Technicians want to watch a wafer robot through the closed service door before they open it. The window needs its transparent part.

- The door is 1.5 mm steel sheet, painted all over and earthed by a strap, with an opening of 416 × 436 mm, corner radius 20 mm. The part lies against its inner face.
- A bare stainless steel frame behind clamps it with six M4 screws, put in from outside. From the opening's centre they stand at x ±220 and y -230, 0 and 230 mm.
- Room on the door's inner face: 600 × 600 mm.
- The chamber is 2.5 Pa above the room; a wiping hand presses with about 20 N.
- Wiped monthly with alcohol. Charge would draw particles towards the wafers, so it must drain away.
- 60 a year.

Alcohol decides against acrylic, which crazes where it is under stress, as round screws. Polycarbonate stands the wiping, and an ESD grade lets charge flow off, if it has a way to earth. The pane touches the bare frame, but paint under the screws' heads would part that from the earthed door. So one of the six screws gets a toothed lock washer for M4 under its head, which bites through the paint: charge runs from the pane through frame, screw and washer into the door, and off by its strap.

The pressure is next to nothing: 2.5 Pa on the opening is half a newton. The hand counts more. At 4 mm, 20 N in the middle bows the pane by about 3 mm, and it springs back.

I make it 460 × 480 mm. That overlaps the door by 22 mm all round and leaves 10 mm from the screws' centres to the edge. The six holes are 4.5 mm, so the M4 screws pass freely and the frame takes their thread. Outline, 6 mm corners and holes are routed from sheet in one clamping on a vacuum table, with no mould to pay for.

The part in FreeCAD (millimetres):

```python
"""Service pane."""

import FreeCAD as App
import Part
from FreeCAD import Vector

CLEAR = {4: 4.5}
PANE = (460, 480, 4)

pane = Part.makeBox(*PANE, Vector(-PANE[0] / 2, -PANE[1] / 2, -PANE[2]))
corners = [e for e in pane.Edges if abs(e.Length - PANE[2]) < 0.001]
pane = pane.makeFillet(6, corners)

x = PANE[0] / 2 - 10
y = PANE[1] / 2 - 10
points = [Vector(px, py, -PANE[2] - 0.5) for px in (-x, x) for py in (-y, 0, y)]
pane = pane.cut([Part.makeCylinder(CLEAR[4] / 2, PANE[2] + 1, p) for p in points])

result = pane
Part.show(result)
```
